A bladed ring drives gas round a circular channel in an aluminium plate. At one place the channel must be blocked, so that the gas leaves through a port while the ring runs on. This part is the block. Depths are from the plate's top face.

- The channel is 15 mm wide on a 104 mm radius, with its floor at 19.5 mm. Its section is a keyhole: down to 7.5 mm it is only a neck for the ring, from 100.9 to 107.35 mm radius.
- At the block, the plate has a round pocket, Ø16 mm and 21.5 mm deep, centred on that radius.
- The ring is 6 mm wide on the same radius. Its blades reach 12.38 mm deep. It turns at 18,000 rpm and, hot and at speed, swells outward by an estimated 0.28 mm.
- The disc over the plate runs 0.12 mm above the top face, so nothing may stand proud.
- The pressure across the block is at most 1 bar. It must not loosen or turn.
- One per pump, 500 pumps a year.

A round pocket asks for a round plug, turned from 6061 bar and then slotted on the mill. It is the plate's metal, so the two expand together and the fit holds when hot.

The plug is Ø16.04, pressed into Ø16. The gas pushes on it with at most 0.1 MPa × 16 × 21.3 mm² = 34 N, so the press fit needs no screw. The plug is 1 mm wider than the channel and reaches 1.8 mm below its floor, so gas cannot slip straight past its edges.

The slot follows the ring's curve, from 100.9 to 107.35 mm radius. That is 0.1 mm inside the ring and 0.35 mm outside; swelling takes 0.28 mm of the outer gap and leaves 0.07. The slot is 12.58 mm deep, 0.2 mm below the blades. This is more than the disc's own 0.12 mm, so the blades are not the first to touch.

If the plug were as long as its pocket is deep, a small error in either would leave it proud, and hot the disc clears the plate by only 0.12 − 0.065 − 0.025 = 0.03 mm. So it is 21.3 mm long, 0.2 mm less than the pocket's depth. With ±0.1 mm on each, the longest plug and the shallowest pocket are both 21.4 mm; the plate's designer is asked for that tolerance on the pocket. A flat tool wider than the plug presses it flush.

Nothing on a round plug sets its angle, and a turn of half a degree uses up the 0.07 mm at the slot's ends. So the flat tool has a curved gauge under it, 6.4 mm thick and 50 mm long, that fits the slot and runs on into the channel's neck on both sides. It is 12 mm deep in the slot, but its ends hang 19 mm down, so they enter the neck when the plug is only 2.3 mm into its pocket, and steer it from there. The press fit pushes the plug's two cheeks inward by up to 0.02 mm each, which narrows the slot from 6.45 to 6.41 mm at worst, so the gauge still draws out. With 0.05 mm of play in slot and neck, the plug can be out by 0.05/16 + 0.05/50 = 0.0041 rad, or 0.24°, which takes 0.033 of the 0.07 mm. The outer cheek takes up to 0.02 more, so at least 0.017 mm is left.

The model, in CadQuery:

```python
"""First stripper. A plug that shuts its channel and lets only ring and blades pass; x points outward."""

import cadquery as cq

STAGES = [(104, 15, 6, 4.5, 132), (88, 13, 5, 4, 120), (74, 11, 4.5, 4, 108), (61.5, 10, 4, 4, 96), (50, 9, 3.5, 3.5, 80), (39.5, 8, 3.5, 3.5, 64)]
CHANNEL_HIGH = 12, 11.5, 11, 11, 10, 10  # keyholes of six times the blade's section
RING_GAPS = [(0.1, 0.35), (0.1, 0.31), (0.08, 0.28), (0.08, 0.25), (0.08, 0.22), (0.08, 0.19)]
DISC_GAP = 0.12  # between plate and disc, cold. Warming takes up to 0.065 of it, and run-out 0.025
NECK_DEEP = 7.5
RING_HIGH = 8
RUN_GAP = 0.2
STRIPPER_OVER = 1
STRIPPER_SHORT = 0.2  # less than its pocket's depth, so that it never stands proud: both are held to 0.1 either way


def ring_slot(stage):
    """The radii of the slot that a ring runs in."""
    (radius, _, width, *_), (inside, outside) = STAGES[stage], RING_GAPS[stage]
    return radius - width / 2 - inside, radius + width / 2 + outside


def stripper_seat(stage):
    """Diameter and depth of the pocket that a stripper is pressed into."""
    return STAGES[stage][1] + STRIPPER_OVER, NECK_DEEP + CHANNEL_HIGH[stage] + 2


def stripper_slot(stage):
    """The depth of the slot that ring and blades pass through."""
    return RING_HIGH + STAGES[stage][3] + RUN_GAP - DISC_GAP


stage = 0

radius, (seat, deep), (inner, outer) = STAGES[stage][0], stripper_seat(stage), ring_slot(stage)
r, long = (seat + 0.04) / 2, deep - STRIPPER_SHORT
# as the plug is pressed in, a gauge in this slot lines it up with the channel's neck
slot = cq.Workplane("XY").center(-radius, 0).circle(outer).circle(inner).extrude(-stripper_slot(stage))
stripper = (
    cq.Workplane("XZ")
    .polyline([(0, -long), (r - 0.3, -long), (r, 0.6 - long), (r, 0), (0, 0)])
    .close()
    .revolve(360, (0, 0, 0), (0, 1, 0))
    .cut(slot)
)

result = stripper
```
